When a switch lever reaches the open position, something on its shaft must meet a fixed stop. This part does that, and also gives the shaft's earthing washer a face to run on.

- Datum: the axis of the 14 mm shaft, with the switch open.
- The stop is a steel tab on the right-hand bracket, 10 mm wide and centred straight behind the datum. It lies 16.3 to 19.8 mm behind it and stands 5.2 mm out from the bracket's face.
- The part arrives from below and must meet the tab's lower edge, 5 mm below the datum.
- A wave washer, 15.2 x 22 mm, is squeezed to 0.9 mm between the part and the bracket. It needs a flat, conducting track through the whole 120° of travel.
- The hand can put 38 N m on the stop, and nothing may bend.
- Build rate: 10,000 a year.

At 18 mm from the axis, 38 N m becomes 2.1 kN on the tab. I take it on a finger 10 mm wide, cut in one piece with a round plate. The load acts 3.9 mm beyond the finger's root: 2.1 kN x 3.9 mm / 66.7 mm³ = 123 MPa, well within S355.

The plate is 4 mm thick. With the washer's 0.9 mm in front of it, it still lies wholly within the tab's 5.2 mm. The finger reaches 22 mm from the axis, past the tab's far side. Its root and tip are rounded to 2 mm.

The round part has a radius of 15 mm, so the 22 mm washer stays fully on it at every angle.

A compound die blanks it. The 14.1 mm bore slides on the shaft and the plate is welded there, only on the face away from the washer, as a bead on the other would lift the washer off its track. It is zinc plated and painted with the shaft, but the washer's track stays free of paint.

The model, in build123d:

```python
"""Stop cam. As it stands with the switch open: the finger's flank lies on the bracket's tab.

The origin is on the shaft's axis: x runs up, y to the front, and z along the shaft toward the bracket.
"""

from build123d import *

CAM_T, CAM_R, CAM_REACH = 4, 15, 22  # its finger ends the opening stroke
TAB_W = 10
CRANK_BORE = 14.1

with BuildPart() as cam:
    with BuildSketch() as outline:
        with Locations((-TAB_W / 2, 0)):
            Rectangle(CAM_R - TAB_W / 2, CAM_REACH, align=Align.MAX)
        Circle(CAM_R)
        fillet(outline.vertices().filter_by_position(Axis.Y, -CAM_REACH, -CAM_R / 2), CAM_T / 2)
    extrude(amount=CAM_T)
    Hole(CRANK_BORE / 2)

result = cam.part
```
